A robot's arm is driven by a small gearmotor that should not spend its torque on holding up the arm itself. This weight sits behind the shoulder, on a stem fixed to the arm.

Datum: the shoulder's axis, with distances along the stem.

- It must give 0.6 to 0.75 N·m when the stem is level, with its centre of mass close to the stem's line.
- The stem is 10 mm round and ends at 78 mm. A 3 mm spring pin crosses it at 66 mm.
- At the arm's lower limit the weight also serves as the stop. It carries a rubber pad, 19.4 x 29.4 x 8 mm, centred at 69 mm, whose face stands 21 mm to one side of the stem's line and meets a beam with up to 175 N.
- The motor's block lies 44 mm behind the stem's line, along the axis.
- 30 a year.

Steel keeps the weight small. A half disc, 80 mm across and 38 mm thick, weighs about 0.71 kg after its holes. Centred at 94 mm it gives 0.71 × 9.81 × 0.094 = 0.66 N·m.

The half disc suits the stop: its flat side faces the beam, and its round side needs no corners machined. A half disc's centre of mass lies 17 mm from its flat. With the flat 19 mm off the stem's line, the mass hangs almost on that line.

The pad sits in a pocket 6 mm deep and stands 2 mm proud, which makes the 21 mm. The pocket's walls hold it when the beam pushes at a slant, so the glue is not sheared.

The stem bottoms in a 10 mm socket, about 19 mm deep. The pin's hole is drilled from inside the pocket, so the pad later covers the pin. At 19 mm to each side, the weight passes the motor's block with 25 mm to spare.

CAD program (FreeCAD, mm):

```python
"""Counterweight.

The origin is the middle of the flat side, 94 mm from the shoulder's axis and 19 mm off the stem's line.
x runs along the stem, away from the shoulder, y toward the beam, and z along the axis, away from the motor's block.
"""

import FreeCAD as App
import Part
from FreeCAD import Vector

STEM_D, STEM_SEAT = 10, 23
STEM_L, STEM_SOCKET = 75, 20  # it bottoms in an H7 socket at each end
STEM_FROM = STEM_SEAT - STEM_SOCKET
WEIGHT_D, WEIGHT_T, WEIGHT_AT, WEIGHT_RISE, WEIGHT_PIN = 80, 38, 94, 19, 66
WEIGHT_SEAT = STEM_FROM + STEM_L - WEIGHT_AT
SPRING_PIN_D = 3
PAD = (20, 30)
PAD_R = 7
PAD_AT = 69
PAD_SUNK = 6


def weight_outline():
    r, z = WEIGHT_D / 2, -WEIGHT_T / 2
    start, end = Vector(-r, 0, z), Vector(r, 0, z)
    arc = Part.Arc(start, Vector(0, -r, z), end).toShape()
    flat = Part.LineSegment(end, start).toShape()
    return Part.Face(Part.Wire([arc, flat]))


def pad_pocket():
    corner = Vector(PAD_AT - WEIGHT_AT - PAD[0] / 2, -PAD_SUNK, -PAD[1] / 2)
    pocket = Part.makeBox(PAD[0], PAD_SUNK, PAD[1], corner)
    corners = [e for e in pocket.Edges if abs(e.BoundBox.YLength - PAD_SUNK) < 0.01]
    return pocket.makeFillet(PAD_R, corners)


weight = weight_outline().extrude(Vector(0, 0, WEIGHT_T))
socket = Part.makeCylinder(STEM_D / 2, WEIGHT_D / 2, Vector(WEIGHT_SEAT, -WEIGHT_RISE, 0), Vector(-1, 0, 0))
weight = weight.cut(socket)
weight = weight.cut(pad_pocket())
pin_hole = Part.makeCylinder(SPRING_PIN_D / 2, WEIGHT_D / 2, Vector(WEIGHT_PIN - WEIGHT_AT, 0, 0), Vector(0, -1, 0))
weight = weight.cut(pin_hole)

result = weight
Part.show(result)
```
